The cell that backs up a robot's position memory sits on a circuit board, in the connector box behind the base. Whoever changes the cell should be able to take the board out without removing the whole connector panel.

From the board's centre: the board is 170 by 60 mm, with six M3 standoffs at x = -80, 0 and 80, y = ±25. The panel's opening runs from x = -89 to 117 and y = -33 to 33. Four M4 threads in the panel lie at x = -96 and 124, y = ±28. A foam gasket 2 mm thick is to be squeezed to 1.3. The cover must have its own M6 earth stud on the inside. The standoffs earth the screens of the encoder cables through the cover. Splashing water outside. 1,000 robots a year, one each.

Cover and board carrier are one plate: undo four screws, and the board comes out on its back.

The plate is 234 by 86 mm. That overlaps the opening by 14 mm at the ends, where the screws sit, and by 10 mm along the sides, enough for a continuous gasket. The four holes are 4.5 mm for M4. The flat plate alone wouldn't stop the screws once the foam is down to 1.3 mm: drawn tight, they would crush it and bow the plate. So each screw has a steel spacer ring round it, 1.3 mm thick and 8 mm across. The gasket's designer is asked for four 8 mm holes to take the rings, which leaves 3 mm of foam between each ring and the opening, and 3 mm between the ring and the plate's end. The ring keeps the foam off the screw, and the panel's M4 threads open into the box, so each screw also has a sealing washer under its head.

It is 4 mm S235. Six M3 threads for the standoffs get eight turns in that thickness, and the M6 for the earth stud gets four, so nothing has to be welded on. All seven threads come out on the wet side, inside the gasket's line, and splashed water would creep along them to the board, so the standoffs and the stud are set in thread sealant. It is kept off their seats, which carry the earth. The stud sits at x = 101, midway between the board's end and the edge of the opening, with 16 mm each way for a ring terminal.

The flat blank is cut by laser, tapped and tumbled, since hands touch its edges, and then painted. The seven threads, and the seats of the stud and the standoffs on the inside, are masked from the paint, which would otherwise insulate them from the plate. Corners have a 5 mm radius.

The model below is the plate alone: the gasket, the spacer rings and the sealing washers are separate parts, and the thread sealant and the masking have no shape.

CAD program (build123d, mm):

```python
"""Battery hatch. Carries the encoder board, and comes out with it when the cell is changed.

The board's x and y are Y and Z here, from its centre; the inside face is at X = 0, and the outside looks to -X.
"""

import math
from build123d import *

CLEAR = {3: 3.4, 4: 4.5, 5: 5.5, 6: 6.6, 8: 9, 10: 11, 12: 13.5, 16: 17.5, 20: 22}
PANEL_T = 4
HATCH_SPAN, HATCH_H, HATCH_RIM = (-103, 131), 86, 14  # from the board's middle
HATCH_SCREWS = [(u - math.copysign(HATCH_RIM / 2, u), v) for u in HATCH_SPAN for v in (-28, 28)]
BOARD_HOLES = [(x, y) for x in (-80, 0, 80) for y in (-25, 25)]
EARTH_STUD = (-62, 156)
BOND_STUDS = {"panel": ((62, EARTH_STUD[1]), (200, 62)), "hatch": ((-22, EARTH_STUD[1]), (101, 0))}  # each bond's stud in the base, and on its plate


def spot(axis, u, v, h):
    return Vector(*{"X": (h, u, v), "Y": (u, h, v), "Z": (u, v, h)}[axis])


def across(axis, h):
    return Plane(spot(axis, 0, 0, h), spot(axis, 1, 0, 0), spot(axis, 0, 0, -1 if axis == "Y" else 1))


def outline(corners):
    """A sketch through corners (u, v); a third number rounds the corner, or chamfers it if negative."""
    points, ends, edges = [Vector(*c[:2]) for c in corners], [], []
    for k, (point, corner) in enumerate(zip(points, corners)):
        size = corner[2] if len(corner) > 2 else 0
        back, on = (points[k - 1] - point).normalized(), (points[(k + 1) % len(points)] - point).normalized()
        half = math.radians(back.get_angle(on)) / 2
        leg = size / math.tan(half) if size > 0 else -size
        crown = point + (back + on).normalized() * (size / math.sin(half) - size) if size > 0 else None
        ends.append((point + back * leg, crown, point + on * leg))
    for (start, crown, end), following in zip(ends, ends[1:] + ends[:1]):
        if (end - start).length > 1e-6:
            edges.append(Edge.make_line(start, end) if crown is None else Edge.make_three_point_arc(start, crown, end))
        if (following[0] - end).length > 1e-6:
            edges.append(Edge.make_line(end, following[0]))
    return Face(Wire(edges))


def oblong(u0, u1, v0, v1, corner=0):
    return outline([(u0, v0, corner), (u1, v0, corner), (u1, v1, corner), (u0, v1, corner)])


def disc(d, at=(0, 0)):
    return Face(Wire.make_circle(d / 2, Plane((*at, 0))))


def slab(axis, sketch, h0, h1, mode=Mode.ADD):
    faces = sketch if isinstance(sketch, list) else sketch.faces()
    extrude([across(axis, h0) * face for face in faces], abs(h1 - h0), dir=spot(axis, 0, 0, h1 - h0).normalized(), mode=mode)


def pocket(axis, sketch, h0, h1):
    slab(axis, sketch, h0, h1, Mode.SUBTRACT)


def bored(axis, points, d, h0, h1):
    pocket(axis, [disc(d, point) for point in points], h0, h1)


def hatch_sketch():
    return oblong(*HATCH_SPAN, -HATCH_H / 2, HATCH_H / 2, 5) - [disc(CLEAR[4], at) for at in HATCH_SCREWS]


with BuildPart() as hatch:
    slab("X", hatch_sketch(), 0, -PANEL_T)
    # Threads right through, M3 for the standoffs and M6 for the earth stud; all seven are set in thread sealant
    bored("X", BOARD_HOLES, 3, 0, -PANEL_T)
    bored("X", [BOND_STUDS["hatch"][1]], 6, 0, -PANEL_T)

result = hatch.part
```
